- Base of an excavator's slewing upper body. 20 a year.
- Datum: slew axis; x rearward, y right; mm.
- Welded below: ring with 24 M16 threads, 800 circle, first at 7.5°, tapped through. Arm moment 98 kN m.
- Centre: 140 spindle.
- Slew drive (0, -256): 160 pilot, eight M12 on 196, first at 22.5°.
- Welded above: arm plates at y 120 and 380; cylinder plates at y 200 and 300 behind x 440; cab posts at x -580 and 400, y -715 and -15; bulkhead x 610-630, y ±735; skirts at y ±815 to x 550, front x -665, but -593 right of y 390.
- Tanks, M12: x -295±260 and 265±260, y 618±140; drain plugs at y 728.
- Valve, M10: (-490±40, -370±198).
- M8: batteries (75 and 265, -615±156), pilot block (-200±74, -540), drain block (470, -235±62).
- M6: controller (250±108, -140±50), module (-225±80, -50±30), sensor (-200±32, -200).
- Engine drain: (535, -345).
- Batteries' earth lead, also the starter's return: ends on the plate near (190, -400).

Nearly everything on the upper body stands on this piece, so I make it one flat plate and let the welded uprights stiffen it. It is 20 mm S355, laser-cut, 1295 x 1630 mm over all and about 320 kg.

The arm's 98 kN m pulls on the ring's screws with 4 x 98 / (24 x 0.8) = 20 kN each. Their threads are in the ring below, so the plate has 17.5 mm holes there, which let the tap run out. The units above screw straight into the plate: 20 mm gives an M12 thread up to 1.7 diameters, and no nuts are needed underneath.

The outline follows the skirts and narrows to the bulkhead behind x 550. The spindle gets a 170 mm hole, 15 mm clear all round, and the tank plugs 56 mm holes. The plate is too wide for a vise, so four 7 mm holes screw it down while the drive's pilot is bored.

The batteries' earth lead gets an M10 thread at (260, -380); without it the lead would have nothing to bolt to, and the starter no return. At (190, -400) the hole would cut into the edge of the ring below, which ends 440 mm from the slew axis. Just outside that, at (190, -420), the pilot block's drain hose passes 14 mm above the plate, too low for a cable lug and a spanner. The thread is 460 mm from the axis and beside the hose, and the lead is cut to reach it. A patch 30 mm across is masked round it when the plate is painted, and greased once the lead is on.

The part in FreeCAD (millimetres):

```python
"""Deck plate."""

import math
import FreeCAD as App
import Part
from FreeCAD import Vector

LUG = 20
CLEAR = {3: 3.4, 4: 4.5, 6: 6.6, 8: 9, 10: 11, 12: 13.5, 16: 17.5, 20: 22}  # ISO 273, medium
FIXTURE_HOLE = 7  # plates too wide for a vise are screwed down through these for boring


def polar(radius, degrees):
    return radius * math.cos(math.radians(degrees)), radius * math.sin(math.radians(degrees))


def circle_of(count, diameter, start=0):
    return [polar(diameter / 2, start + 360 * k / count) for k in range(count)]


def grid(xs, ys):
    return [(x, y) for x in xs for y in ys]


def sized(places, d):
    return [(*place, d) for place in places]


MODULE_FEET = grid((-80, 80), (-30, 30))


def feet_at(place, feet):
    """Where a unit's feet stand, in plan."""
    return [(place[0] + x, place[1] + y) for x, y in feet]


SWIVEL_D = 160
RING_MODULE = 8
RING_TEETH = 78
PINION_TEETH = 14
PINION_OFFSET, PINION_ANGLE = RING_MODULE * (RING_TEETH - PINION_TEETH) / 2, -90
OUTER_BOLTS = circle_of(24, 800, 7.5)
DECK_FRONT, DECK_RIGHT_FRONT, DECK_BACK, DECK_HALF = -665, -593, 550, 815
DECK_CORNER_R = 14
ARM_Y = 250
TOWER_GAP = 240
TOWER_OUT = (ARM_Y - TOWER_GAP / 2 - LUG, ARM_Y + TOWER_GAP / 2 + LUG)
BULKHEAD_X = 610
BAY_HALF = 735
BAY_T = 20
SLEW_DRIVE_AT = polar(PINION_OFFSET, PINION_ANGLE)
SLEW_DRIVE_BOLTS = circle_of(8, 196, 22.5)
SLEW_PILOT = 160
MAIN_VALVE, MAIN_VALVE_FEET = (-490, -370), grid((-40, 40), (-198, 198))
BATTERIES, BATTERY_FEET = [(x, -615) for x in (75, 265)], [(0, -156), (0, 156)]
CASE_FEET = grid((-108, 108), (-50, 50))
DRAIN_BLOCK, DRAIN_BLOCK_FEET, SUMP_DRAIN = (470, -235), [(0, -62), (0, 62)], (535, -345, 24)
CONTROLLER = (250, -140)
DECK_MODULE = (-225, -50)
PILOT_BLOCK, PILOT_FEET = (-200, -540), [(-74, 0), (74, 0)]
IMU, IMU_FEET = (-200, -200), [(-32, 0), (32, 0)]
TANKS, TANK_FEET = [(x, 618) for x in (-295, 265)], grid((-260, 260), (-140, 140))
TANK_DRAIN = (0, 110)
EARTH_THREAD = (260, -380, 10)  # for the batteries' earth lead, clear of the ring below; the steel round it is masked from paint


def make_deck_plate():
    plan = [(DECK_FRONT, -DECK_HALF), (DECK_BACK, -DECK_HALF), (DECK_BACK, -BAY_HALF), (BULKHEAD_X + BAY_T, -BAY_HALF), (BULKHEAD_X + BAY_T, BAY_HALF), (DECK_BACK, BAY_HALF),
            (DECK_BACK, DECK_HALF), (DECK_RIGHT_FRONT, DECK_HALF), (DECK_RIGHT_FRONT, TOWER_OUT[1]), (DECK_FRONT, TOWER_OUT[1])]
    feet = [(MAIN_VALVE, MAIN_VALVE_FEET, 10), (SLEW_DRIVE_AT, SLEW_DRIVE_BOLTS, 12), (CONTROLLER, CASE_FEET, 6), (DECK_MODULE, MODULE_FEET, 6), (PILOT_BLOCK, PILOT_FEET, 8), (IMU, IMU_FEET, 6), (DRAIN_BLOCK, DRAIN_BLOCK_FEET, 8),
            *((battery, BATTERY_FEET, 8) for battery in BATTERIES), *((tank, TANK_FEET, 12) for tank in TANKS), *((tank, [TANK_DRAIN], 56) for tank in TANKS)]
    holes = [(0, 0, SWIVEL_D + 10), (*SLEW_DRIVE_AT, SLEW_PILOT), SUMP_DRAIN, EARTH_THREAD, *sized(OUTER_BOLTS, CLEAR[16]), *sized(grid((-480, 480), (-620, 60)), FIXTURE_HOLE),
             *(hole for place, spots, d in feet for hole in sized(feet_at(place, spots), d))]

    outline = Part.makePolygon([Vector(x, y, -LUG / 2) for x, y in plan + plan[:1]])
    plate = Part.Face(outline).extrude(Vector(0, 0, LUG))

    # the two rounded front corners
    corners = [Vector(DECK_FRONT, -DECK_HALF, 0), Vector(DECK_RIGHT_FRONT, DECK_HALF, 0)]
    edges = [e for e in plate.Edges if any(e.CenterOfMass.distanceToPoint(c) < 0.01 for c in corners)]
    plate = plate.makeFillet(DECK_CORNER_R, edges)

    return plate.cut([Part.makeCylinder(d / 2, LUG + 2, Vector(x, y, -LUG / 2 - 1)) for x, y, d in holes])


result = make_deck_plate()
Part.show(result)
```
